Design the carrier for the angle sensor at a robot's hip.
- The sensor reads a magnet in the end of an 8 mm pin that turns with the leg. Datum: the hip's swing axis (x = 0) and a height z along it.
- The pin's centre is at x = 8.7, z = 57.2. Its tip stands 5.5 mm proud of the clevis's flat side.
- The clevis has two M4 threads in that side, at x = ±6, z = 31.
- The sensor has two 3.2 mm holes, 22 mm apart, either side of the pin, in ears 5.5 mm thick. A recess 1 mm deep under it takes the pin's tip.
- Its lead must be tied down near the sensor, so that leg motion doesn't pull on it.
- The load is the sensor's own 4 g, shaken at take-off.
- Four a year, for left and right hips alike.

The pin's tip decides the thickness. A 5 mm plate leaves the tip 0.5 mm above the sensor's seat, inside the 1 mm recess. It also gives the sensor's M3 screws a full thread: an M3 × 10 goes 4.5 mm deep below the 5.5 mm ear and never reaches the clevis.

The plate is laser-cut from 6061-T6, then drilled and tapped in a jig. A 9 mm hole lets the 8 mm pin turn without touching. The M3 threads lie 11 mm to each side of it, and two 4.5 mm holes take the M4 screws into the clevis. The lead is tied through an 8 mm hole at x = 27, z = 34. Every corner of the outline is rounded to 6 mm. The plate is flat with through holes only, so it can be turned over for the other side of the robot.

The model, in build123d:

```python
"""Sensor plate. x is the brief's x, y is the brief's height z, and the thickness runs along z from 0."""

from collections import namedtuple
from build123d import *

SWING_R, SWING_LEAN = 150, 28  # the hip's swing axis lies this far from the body's axis, and leans so many degrees off plumb
UPPER_PIVOT = (167, -24)
LOWER_PIVOT = (60, -223)
PIN_D = 8
UPPER_CROSS_Z = 31
SENSOR_PLATE_T, SENSOR_PLATE_CORNER = 5, 6  # on the side of each hip that faces the middle of the body
SENSOR_PLATE = [(-11, 70), (33, 70), (45, 46), (42, 26), (15, -8), (2, -8), (-11, 22)]
SENSOR_PLATE_SCREW_X, LEAD_HOLE_AT, LEAD_HOLE_D = 6, (27, 34), 8  # the sensor's lead is tied through this hole
SENSOR_SCREW = 11
UPPER_HIP = Vector(UPPER_PIVOT[0], 0, UPPER_PIVOT[1])
LOWER_HIP = Vector(LOWER_PIVOT[0], 0, LOWER_PIVOT[1])
Bore = namedtuple("Bore", "at along d depth kind blind pitch", defaults=("clear", False, None))
COARSE = {3: 0.5, 4: 0.7, 5: 0.8, 6: 1, 8: 1.25}
CLEAR = {3: 3.4, 4: 4.5, 5: 5.5, 6: 6.6, 8: 8.4, 10: 10.2}
DRILL_POINT = 0.3  # of the diameter, at 118 degrees
Z = Vector(0, 0, 1)
UP = (Align.CENTER, Align.CENTER, Align.MIN)
BOTH = (1, -1)


def pitch_of(hole):
    return hole.pitch or COARSE[hole.d]


def tap_drill(hole):
    return round((hole.d - pitch_of(hole)) * 20) / 20


def drilled_depth(hole):
    return hole.depth + 3 * pitch_of(hole) * hole.blind if hole.kind == "tap" else hole.depth


def drill(holes):
    """Cuts the holes from the part that is being built."""
    for hole in holes:
        with Locations(Plane(hole.at, z_dir=hole.along)):
            Cylinder(hole.d / 2, hole.depth, align=UP, mode=Mode.SUBTRACT)
            if hole.blind and hole.kind != "flat":
                d = tap_drill(hole) if hole.kind == "tap" else hole.d
                Cylinder(d / 2, drilled_depth(hole), align=UP, mode=Mode.SUBTRACT)
                with Locations((0, 0, drilled_depth(hole))):
                    Cone(d / 2, 0, DRILL_POINT * d, align=UP, mode=Mode.SUBTRACT)


UPPER_EYE, LOWER_EYE = [(p.X - SWING_R, p.Z) for p in (hip.rotate(Axis.Y, -SWING_LEAN) for hip in (UPPER_HIP, LOWER_HIP))]
SENSOR_PLATE_SCREWS = [(side * SENSOR_PLATE_SCREW_X, UPPER_CROSS_Z) for side in BOTH]
SENSOR_PLATE_HOLES = [*[Bore((UPPER_EYE[0] + side * SENSOR_SCREW, UPPER_EYE[1], SENSOR_PLATE_T), -Z, 3, SENSOR_PLATE_T, "tap") for side in BOTH],
                      *[Bore((x, y, SENSOR_PLATE_T), -Z, CLEAR[4], SENSOR_PLATE_T) for x, y in SENSOR_PLATE_SCREWS]]


def sensor_plate_outline():
    with BuildSketch() as plate:
        Polygon(*SENSOR_PLATE[::-1], align=None)
        fillet(plate.vertices(), SENSOR_PLATE_CORNER)
        for at, d in ((UPPER_EYE, PIN_D + 1), (LEAD_HOLE_AT, LEAD_HOLE_D)):
            with Locations(at):
                Circle(d / 2, mode=Mode.SUBTRACT)
    return plate.sketch


with BuildPart() as plate:
    extrude(sensor_plate_outline(), SENSOR_PLATE_T)
    drill(SENSOR_PLATE_HOLES)

result = plate.part
```
